A drip pole stands beside the seat of a treatment chair and must lift out without tools. Design the holder for its foot.

- The pole is a stainless tube, 20 mm outside. Fully extended, its top is about 1.45 m above its foot.
- The holder is fixed for good to an upright steel plate, 6 mm thick and 123 mm high.
- An M8 thumbscrew clamps the pole. It runs in a round threaded boss, 16 mm in diameter, that points straight away from the plate.
- A nurse may pull sideways with 100 N on the pole's grip, 680 mm above its foot.
- Bags and pole weigh less than 10 kg.
- One per chair, 600 a year.

Depth decides how straight the pole stands. The bore is 20.5 mm, so the tube drops in easily. Over a depth of 90 mm that play lets the extended pole lean by 0.5 / 90 x 1,450 = 8 mm at most, until the thumbscrew takes it up. With the screw loose, the nurse's pull loads the rim with 100 N x 680 / 90 = 760 N. With it tight, a pull toward the plate levers the tube over the rim against the screw, 38 mm lower: 100 N x 590 / 38 = 1,550 N on the screw, and 1,650 N on the rim. That is still little for a steel wall of 4.75 mm.

The socket is S235 bar, 30 mm in diameter and 100 mm long, which fits on the plate with room for welds. It is drilled from the top only, and the solid 10 mm left at the bottom carries the pole's weight. Without a drain, drips and cleaning fluid that run down the pole could stand nearly 50 mm deep, up to the screw, where they would foul the bore and rust it. So a 6 mm hole runs through the wall, on the screw's side. There it drains the gap round the tube, where the drips collect; the tube's end would shut off a hole in the middle of the floor. The hole's lower edge lies 1 mm below the floor of the bore, as a hole drilled a little high would leave a puddle. The groove that this cuts, from the wall to the middle of the floor, also drains the inside of the tube. It is only 4.5 mm wide, and the rest of the tube's edge stands on solid steel.

A 16 mm hole through one side takes the thumbscrew's boss, which is welded in. It lies 52 mm above the floor of the bore, near mid-depth, so the screw presses on tube that is supported above and below.

The model, in CadQuery:

```python
"""Pole socket."""

import cadquery as cq

SOCKET_BORE = 20.5
KNOB_BOSS = (16, 9)
POLE_SOCKET = (30, 100)
POLE_FLOOR = 10
POLE_KNOB = 62
DRAIN = (6, 1)  # diameter, depth into the floor

knob_hole = (
    cq.Workplane("YZ", origin=(0, 0, POLE_KNOB))
    .circle(KNOB_BOSS[0] / 2)
    .extrude(POLE_SOCKET[0])
)

drain_hole = (
    cq.Workplane("YZ", origin=(0, 0, POLE_FLOOR - DRAIN[1] + DRAIN[0] / 2))
    .circle(DRAIN[0] / 2)
    .extrude(POLE_SOCKET[0])
)

socket = (
    cq.Workplane("XY")
    .circle(POLE_SOCKET[0] / 2)
    .extrude(POLE_SOCKET[1])
    .faces(">Z")
    .workplane()
    .hole(SOCKET_BORE, POLE_SOCKET[1] - POLE_FLOOR)
    .cut(knob_hole)
    .cut(drain_hole)
)

result = socket
```
